Cover for one side of a spring-driven arm unit; two meet at the unit's middle plane. Datum: lift axis, x toward the tip, heights from the middle plane.
- Side plate: outer face at 17.2 mm; half-width 13 mm up to x = 76, 17 mm from x = 95 to 223. Stop ears reach 33 mm radius where x is below 12.4.
- M2.5 threads in the plate at x = 66 and 197.
- M4 screw heads, 7.6 mm across, at x = 0 and, 12.5 mm either side of the centre line, at x = 100, 130 and 218.
- A fixed cam, 4.9 mm thick, its rim up to 39 mm from the axis, swings through the middle plane at the axis end. No finger may get in beside it.
- The fixed bracket that carries the cam has a boss of 13 mm radius at the axis, between the side plates. At the end of the swing its underside comes within 17.1 mm of the centre line, from x = 12 to 48.
- Two 10 mm cuff posts, 11 mm either side, slide from x = 148 to 208.
- A spring plug, 22 mm across, ends at x = 230.
- A cloth sleeve leaves 20 mm of height, and 20.5 mm over the M2.5 screws.
- Knocks and sweat, no working load.
- 2,000 a year, for both sides of left and right arms.

2,000 a year pay for one mould if a single shape fits everywhere, so the part is symmetrical about its centre line. PA6-GF30 takes knocks at a 2 mm wall. The top lies directly on the side plate and ends at 19.2 mm.

The halves part at the middle plane, and everything draws square to it, with 1.5° of draft on the sides. Each rim is cut back 3 mm at the cam, so a closed pair leaves a 6 mm slit round 4.9 mm of steel. Round the axis the cover becomes a flat round cheek of 34 mm radius, which hides the ears.

Holes 8.2 mm wide clear the M4 heads; at the tip they run into the slots for the cuff's posts. Two slots, 10.6 mm wide, let the cuff's posts travel 60 mm. Thin ribs beside the plate's edges keep the cover in line. Two M2.5 screws hold it, sunk 0.4 mm, so that their heads, 1.4 mm high, end at 20.2 mm. A half-round opening at the tip leaves the spring's plug within reach.

The model, in FreeCAD:

```python
"""Housing."""

import math

import FreeCAD as App
import Part
from FreeCAD import Vector

CUFF_AT, CUFF_TRAVEL = 200, 60  # the middle of the cuff's travel, from the lift axis; how far it slides
FLANGE_T = 1
SHIM_T = 0.5
FLANGE_GAP = 0.2
BRACKET_W = 26
TOOTH_TIP = 33
PLATE_IN, PLATE_T = BRACKET_W / 2 + FLANGE_GAP + FLANGE_T + SHIM_T, 2.5
PLATE_OUT = PLATE_IN + PLATE_T
PLATE_HALF = 17
PLATE_TIP = 223
GUIDE_BLOCK, TIP_BLOCK = (115, 40, (-15, 15)), (PLATE_TIP - 5, 10, (0,))
BLOCK_SCREW_Z = 12.5
BLOCK_SCREWS = [(at + x, way * BLOCK_SCREW_Z) for at, _, rows in (GUIDE_BLOCK, TIP_BLOCK) for x in rows for way in (-1, 1)]
CAP_HEAD_D = 22
ARM_TIP = 230
SLOT_Z = 11
CUFF_SCREW = 22
SLOT_AT = CUFF_AT - CUFF_SCREW
HOUSING_WALL, HOUSING_EDGE, DRAFT = 2, 2.6, 1.5
HOUSING_H = PLATE_OUT + HOUSING_WALL
HOUSING_EDGE_POINTS, HOUSING_CORNERS = [(0, 16.1), (74, 16.1), (98, 24), (ARM_TIP, 20.5)], (5, 20, 12, 7)
WALL_FROM, CAM_SLIT, CAM_SLIT_TO, CHEEK_R = 13, 6, 38, TOOTH_TIP + 1
RECESS_D, RECESS, RIBS_AT, RIB_T = 5.4, 0.4, (114, 132), 1.4
HOUSING_SCREWS = (66, 197)
HOUSING_HOLE = 2.9
POST_HOLE = 8.2
CUFF_SPACER_D = 10


def housing_outline(inset, z):
    """The housing's outline with its rounded corners, moved inwards by inset, at height z."""
    points = [Vector(x, -y, z) for x, y in HOUSING_EDGE_POINTS] + [Vector(x, y, z) for x, y in HOUSING_EDGE_POINTS[::-1]]
    radii = HOUSING_CORNERS + HOUSING_CORNERS[::-1]
    arcs = []
    for i, (point, radius) in enumerate(zip(points, radii)):
        before = (point - points[i - 1]).normalize()
        after = (points[(i + 1) % len(points)] - point).normalize()
        turn = 1 if before.cross(after).z > 0 else -1  # -1 at the hollow corners
        start, end = Vector(before.y, -before.x, 0), Vector(after.y, -after.x, 0)
        middle = (start + end).normalize()
        centre = point - middle * (turn * radius / middle.dot(start))
        arcs.append([centre + way * (turn * radius - inset) for way in (start, middle, end)])
    edges = []
    for i, arc in enumerate(arcs):
        edges.append(Part.Arc(*arc).toShape())
        edges.append(Part.LineSegment(arc[2], arcs[(i + 1) % len(arcs)][0]).toShape())
    return Part.Wire(edges)


def housing_body(inset):
    """The housing's outside, or the room in it."""
    height = HOUSING_H - inset
    lean = math.tan(math.radians(DRAFT))
    body = Part.makeLoft([housing_outline(inset, 0), housing_outline(inset + height * lean, height)], True, True)
    body = body.makeFillet(HOUSING_EDGE - inset, [e for e in body.Edges if e.CenterOfMass.z > height - 0.01])
    if not inset:
        shrink = HOUSING_WALL * lean
        cheek = Part.makeCone(CHEEK_R, CHEEK_R - shrink, HOUSING_WALL, Vector(0, 0, PLATE_OUT))
        side = Part.Face(Part.makePolygon([
            Vector(-CHEEK_R - 5, -CHEEK_R - 5, PLATE_OUT),
            Vector(WALL_FROM, -CHEEK_R - 5, PLATE_OUT),
            Vector(WALL_FROM - shrink, -CHEEK_R - 5, HOUSING_H),
            Vector(-CHEEK_R - 5, -CHEEK_R - 5, HOUSING_H),
            Vector(-CHEEK_R - 5, -CHEEK_R - 5, PLATE_OUT),
        ]))
        cheek = cheek.common(side.extrude(Vector(0, 2 * (CHEEK_R + 5), 0)))
        body = body.fuse(cheek).removeSplitter()
    return body


def slot(x, y, length, width):
    """A slot through the housing's top, centred on x, y, with length between the centres of its ends."""
    left, right, r, z = x - length / 2, x + length / 2, width / 2, PLATE_OUT
    outline = Part.Wire([
        Part.LineSegment(Vector(left, y - r, z), Vector(right, y - r, z)).toShape(),
        Part.Arc(Vector(right, y - r, z), Vector(right + r, y, z), Vector(right, y + r, z)).toShape(),
        Part.LineSegment(Vector(right, y + r, z), Vector(left, y + r, z)).toShape(),
        Part.Arc(Vector(left, y + r, z), Vector(left - r, y, z), Vector(left, y - r, z)).toShape(),
    ])
    return Part.Face(outline).extrude(Vector(0, 0, HOUSING_WALL))


def housing_openings():
    """Recessed holes for its own screws, holes that clear the side plate's screws, and the slots for the cuff's spacers."""
    openings = []
    for x in HOUSING_SCREWS:
        openings.append(Part.makeCylinder(RECESS_D / 2, RECESS, Vector(x, 0, HOUSING_H - RECESS)))
    for x, y in [(0, 0)] + BLOCK_SCREWS[:-2]:
        openings.append(Part.makeCylinder(POST_HOLE / 2, HOUSING_WALL, Vector(x, y, PLATE_OUT)))
    for x, y in BLOCK_SCREWS[-2:]:
        openings.append(slot(x - POST_HOLE / 2, y, POST_HOLE, POST_HOLE))
    for x in HOUSING_SCREWS:
        openings.append(Part.makeCylinder(HOUSING_HOLE / 2, HOUSING_WALL, Vector(x, 0, PLATE_OUT)))
    for y in (-SLOT_Z, SLOT_Z):
        openings.append(slot(SLOT_AT, y, CUFF_TRAVEL, CUFF_SPACER_D + 0.6))
    return openings[0].multiFuse(openings[1:]).removeSplitter()


def rib(x, y):
    """A rib that hangs from the housing's top and tapers downwards."""
    sections = []
    for depth in (0, 7):
        shrink = depth * math.tan(math.radians(1))
        dx, dy, z = RIB_T / 2 - shrink, 10 - shrink, PLATE_OUT - depth
        sections.append(Part.makePolygon([
            Vector(x - dx, y - dy, z), Vector(x + dx, y - dy, z), Vector(x + dx, y + dy, z), Vector(x - dx, y + dy, z),
            Vector(x - dx, y - dy, z),
        ]))
    return Part.makeLoft(sections, True, True)


def housing_room():
    """What the mould's core forms: the room for the spring, open at the boss, at the cam and round the spring's plug, less the ribs that edge the side plate."""
    room = housing_body(HOUSING_WALL)
    for x in RIBS_AT:
        for way in (-1, 1):
            room = room.cut(rib(x, way * (PLATE_HALF + 10.3)))

    points = [(-CHEEK_R - 5, 0), (CAM_SLIT_TO + 0.3, 0), (CAM_SLIT_TO, CAM_SLIT / 2), (WALL_FROM + 1, CAM_SLIT / 2), (WALL_FROM + 0.2, PLATE_OUT),
              (-CHEEK_R - 2, PLATE_OUT)]
    side = Part.makePolygon([Vector(x, -CHEEK_R - 5, z) for x, z in points + points[:1]])
    boss_and_cam = Part.Face(side).extrude(Vector(0, 2 * (CHEEK_R + 5), 0))

    r, x = CAP_HEAD_D / 2 + 0.3, ARM_TIP + 2
    half_circle = Part.Wire([
        Part.Arc(Vector(x, -r, 0), Vector(x, 0, r), Vector(x, r, 0)).toShape(),
        Part.LineSegment(Vector(x, r, 0), Vector(x, -r, 0)).toShape(),
    ])
    plug = Part.Face(half_circle).extrude(Vector(-3 * HOUSING_WALL, 0, 0))
    return room.multiFuse([boss_and_cam, plug]).removeSplitter()


piece = housing_body(0)
piece = piece.cut(housing_room())
piece = piece.cut(housing_openings())

result = piece.removeSplitter()
Part.show(result)
```
